Two inductive switches on the side of a linear rail must notice when the carriage overruns its travel. We need the target that they see.

Positions along the rail are those of the carriage's middle, which travels from 287 to 1037 mm. The switches are centred at 282 and 1060 mm. Each must see the target's leading edge reach its centre when the carriage is 1 mm past that end.

Heights are from the table. The switches are 14 mm high, centred at 22 mm, and their faces lie 70 mm from the rail's centre line. The carriage's side is flat, 72 mm from that line, and ends 53 mm above the table. It has M3 threads at height 70, at the carriage's middle and 18 mm further along. The target must not touch the table. 100 a year.

The two switching points fix the width. At the near end the carriage is at 286 mm, so the edge lies 282 − 286 = −4 mm from its middle. At the far end it lies 1060 − 1038 = +22 mm. A plate 26 mm wide, centred between the two threads, gives both.

It lies flat against the carriage's side and passes the switches with a gap of 2 mm. Steel is chosen because inductive switches see it furthest; aluminium would cut their range to less than half.

The plate hangs from height 78 to 8 mm. It covers the switches with 7 mm to spare below and stays clear of the table. Below the carriage, 45 mm of it hangs free, and 2 mm of steel keeps that stiff.

It is cut by laser from DC01 sheet with two 3.4 mm holes and rounded corners, needs no bend, and is painted against rust.

The model, in CadQuery:

```python
"""Flag. y is the height above the table; x = 0 is the plate's middle, 9 mm from the carriage's; z = 0 lies on the carriage's side."""

import cadquery as cq

CLEAR = {2: 2.4, 2.5: 2.9, 3: 3.4, 4: 4.5, 5: 5.5, 6: 6.6}

FLAG = (26, 9, 8, 2)

width, _, low, thick = FLAG
flag = (
    cq.Workplane("XY", origin=(0, low, 0))
    .box(width, 78 - low, thick, centered=(True, False, False))
    .edges("|Z")
    .fillet(2)
    .faces(">Z")
    .workplane(origin=(0, 0, thick))
    .pushPoints([(side * 9, 70) for side in (-1, 1)])
    .hole(CLEAR[3])
)

result = flag
```
